A rover's wheel has to be centred on its drive shaft and taken off in the field by four bolts, without opening the drive. The hub sits between the two.

- Drive flange, the datum face: 88 mm across, with a 50 mm pilot 3 mm long. Eight M6 threads on a 74 circle, 10 deep, with 1 mm free behind them.
- Wheel disc: 6.1 mm thick, flat, with a 60 mm centre hole and four 11 mm holes on a 100 circle.
- Wheel bolts: M10 × 25 with 2.5 mm washers, tightened to 40 N m.
- Torque: 120 N m at peak.
- Load at the tyre, 250 mm from the axis: 1,230 N upward and 740 N sideways.
- Sand and water reach it.
- Yearly need: 8.

It is a round piece with two pilots that must run true, so it is turned from 6061 bar in two chuckings, and then drilled and tapped.

The disc is 124 mm across and 16 mm thick. The wheel bolts set that thickness: 25 − 2.5 − 6.1 = 16.4 mm reaches in, so the whole 16 mm of M10 thread is used, 1.6 diameters in aluminium.

Heads of the M6 flange screws sink 6.2 mm, so the wheel lies flat over them. M6 × 20 then fills the flange's thread and ends 0.2 mm behind it.

A 59.8 mm spigot, 12 mm long with a 3 mm chamfer, carries the wheel while the bolts go in. Its end is closed, which keeps sand off the shaft's pilot.

At 40 N m each bolt clamps with about 20 kN. Friction holds 4 × 20,000 × 0.15 × 0.05 = 600 N m, five times the peak torque.

CAD program (FreeCAD, mm):

```python
"""Wheel hub."""

import math
import FreeCAD as App
import Part
from FreeCAD import Vector

CLEAR = {3: 3.4, 4: 4.5, 5: 5.5, 6: 6.6, 8: 9, 10: 11, 12: 13.5}
SINK = {5: 10, 6: 11, 8: 14}  # counterbores for cap screws
LEAD = 0.5  # lead-in chamfers
FLANGE_SCREWS = 8
FLANGE_PCD = 74
PILOT_D = 50
HUB_T, HUB_D, WHEEL_PCD, WHEEL_BOLTS, WHEEL_PILOT = 16, 124, 100, 4, 60


def circle_of(pcd, count, z, start=None):
    """Places on a bolt circle."""
    turns = [math.radians((180 / count if start is None else start) + k * 360 / count) for k in range(count)]
    return [Vector(pcd / 2 * math.cos(t), pcd / 2 * math.sin(t), z) for t in turns]


def drill(shape, places, d, depth):
    return shape.cut([Part.makeCylinder(d / 2, depth, place, Vector(0, 0, -1)) for place in places])


def counterbore(shape, places, m, sunk, depth):
    shape = drill(shape, places, CLEAR[m], depth)
    return drill(shape, places, SINK[m], sunk)


def profile(*points):
    """Half a section in the XZ plane through (radius, z); a third number chamfers that corner."""
    corners = []
    for before, (r, z, *cut), after in zip((points[-1], *points), points, (*points[1:], points[0])):
        here = Vector(r, 0, z)
        if cut:
            for other in (before, after):
                corners.append(here + (Vector(other[0], 0, other[1]) - here).normalize() * cut[0])
        else:
            corners.append(here)
    return Part.Face(Part.makePolygon(corners + corners[:1]))


pilot = (WHEEL_PILOT - 0.2) / 2
section = profile(
    (PILOT_D / 2, 0, LEAD),
    (HUB_D / 2, 0, 2),
    (HUB_D / 2, HUB_T, LEAD),
    (pilot, HUB_T),
    (pilot, HUB_T + 12, 3),
    (0, HUB_T + 12),
    (0, HUB_T + 6),
    (PILOT_D / 2, HUB_T + 6),
)
hub = section.revolve(Vector(0, 0, 0), Vector(0, 0, 1), 360)
hub = counterbore(hub, circle_of(FLANGE_PCD, FLANGE_SCREWS, HUB_T), 6, 6.2, HUB_T)
hub = drill(hub, circle_of(WHEEL_PCD, WHEEL_BOLTS, HUB_T, start=0), 10, HUB_T)  # tapped M10

result = hub
Part.show(result)
```
